Inside the heel of a carbon leg brace, an aluminium plate holds the ends of two spring rods. When the rods bend forward, their ends lever this plate rearward, off the inner layers of the laminate. The part needed here ties the plate's middle into the laminate.

- The plate's front is flat, 32 mm wide and 30 mm tall. It has two M3 tapped holes on its vertical centreline, 8 mm apart about mid-height.
- The screw heads are 5.7 mm across.
- Two ribs of the brace's printed shell, 20 mm wide and 4 mm tall, stand against the plate's front, centred 11.5 mm above and below its mid-height.
- Either side of the middle, the laminate turns forward round the heel by about 36°. The part lies between its inner and outer layers.
- The rod ends push back with up to 4.8 kN each. Outer layers wrapped round the rods carry that; this part only resists peeling.
- Damp, in contact with carbon. One per brace, 300 braces a year.

To resist peeling, the part needs area between the layers and little thickness, so that the plies over it stay smooth. I make it a band of 0.6 mm stainless 304, 16 mm tall, which stands up to damp beside carbon. It is laser-cut and gets two bends, with no tooling. Its height leaves 1.5 mm to the rib above and to the one below.

The middle is a 12 mm flat, wide enough for the 5.7 mm screw heads. From there each wing turns forward by 36° with the laminate and runs on for 16 mm. That makes the band about 40 mm wide, so it reaches past both edges of the 32 mm plate. The bends have a 2 mm inside radius.

Two 3.4 mm holes, 8 mm apart, take the M3 screws with some play. The tips have 4 mm corners, so that no sharp point starts a crack in the resin. The steel is thin enough to adjust by hand to a particular heel.

CAD program (CadQuery, mm):

```python
"""Lower anchor wings. The origin is in the middle of one wing's tip, not on the plate: x runs along that wing, y is up, and z points out of the band's front, where the screw heads lie."""

import math
import cadquery as cq

WING_SCREW_PITCH = 8
WING_SCREW_HOLE = 3.4
WINGS_T = 0.6
WINGS_HEIGHT = 16
WINGS_CORNER = 4
LOWER_WINGS = [16, (2.3, 36), 12, (2.3, 36), 16]


def length(path):
    return sum(part[0] * math.radians(abs(part[1])) if isinstance(part, tuple) else part for part in path)


def along(path, run):
    """Where a strip is after `run` of its length: x along it, y across it, z toward its upper face."""
    at = cq.Location()
    for part in path:
        size = min(length([part]), max(run, 0))
        if isinstance(part, tuple):
            radius = math.copysign(*part)
            turn = cq.Location((0, 0, 0), (0, 1, 0), -math.degrees(size / radius))
            at = at * cq.Location((0, 0, radius)) * turn * cq.Location((0, 0, -radius))
        else:
            at = at * cq.Location((size, 0, 0))
        run -= size
    return at


def edge_view(path, thickness):
    """The strip's section, seen at one of its long edges."""

    def point(run, lift):
        x, _, z = (along(path, run) * cq.Location((0, 0, lift))).toTuple()[0]
        return x, z

    def face_line(view, parts, lift):
        """Draws the line that runs `lift` above the path."""
        for part, start, end in parts:
            if isinstance(part, tuple):
                view = view.threePointArc(point((start + end) / 2, lift), point(end, lift))
            else:
                view = view.lineTo(*point(end, lift))
        return view

    out = [(part, length(path[:k]), length(path[:k + 1])) for k, part in enumerate(path)]
    back = [(part, end, start) for part, start, end in reversed(out)]
    view = cq.Workplane("XZ").moveTo(*point(0, -thickness / 2))
    view = face_line(view, out, -thickness / 2).lineTo(*point(length(path), thickness / 2))
    return face_line(view, back, thickness / 2).close()


WING_SCREWS = [(0, way * WING_SCREW_PITCH / 2) for way in (-1, 1)]
path = LOWER_WINGS

band = (
    edge_view(path, WINGS_T)
    .extrude(WINGS_HEIGHT / 2, both=True)
    .edges()
    .filter(lambda e: e.Length() < 1.1 * WINGS_T)
    .fillet(WINGS_CORNER)
)
holes = (
    cq.Workplane(cq.Plane(along(path, length(path) / 2)))
    .pushPoints(WING_SCREWS)
    .circle(WING_SCREW_HOLE / 2)
    .extrude(2 * WINGS_T, both=True)
)

result = band.cut(holes)
```
